A floor-standing machine of about 950 kg rests on four legs of square steel tube. This part closes the lower end of a leg and takes its levelling foot.

Datum: the leg's axis, at its cut end.
- The leg is 304 tube, 50 × 50 mm with 5 mm walls and 6 mm outside corners.
- The foot has an M16 spindle on the axis. It may rise up to 40 mm inside the tube.
- On an uneven floor the machine can rock on two legs, which puts 4.7 kN on one foot.
- The outside is wiped with disinfectant, so there should be no ledge round the leg.
- 40 are needed a year.

The part has to turn an open tube into a threaded seat. I make it a flat plate of 304, the same steel as the leg, so that it welds on directly. It has the tube's own outline, 50 × 50 mm with 6 mm corners, and leaves no ledge.

It is 16 mm thick and tapped M16 right through, so the thread engages over one full diameter and the spindle can pass on into the tube. The plate spans the 40 mm opening. Taken as a beam, it bends with 4,700 × 40 / 4 = 47,000 N mm. Beside the thread (50 − 16) × 16² / 6 = 1,450 mm³ is left, so the stress is about 32 MPa, which is low for this steel.

Laser cutting gives the outline and the starting hole in one go, and tapping is the only other step.

The part in CadQuery (millimetres):

```python
"""Sole. z = 0 is its underside; the leg's cut end sits on its top face, at z = 16."""

import cadquery as cq

TUBE = 50
TUBE_R = 6
SOLE_T = 16

result = (
    cq.Workplane("XY")
    .rect(TUBE, TUBE)
    .extrude(SOLE_T)
    .edges("|Z")
    .fillet(TUBE_R)
    .faces(">Z")
    .workplane(origin=(0, 0, SOLE_T))
    .hole(16)
)
```
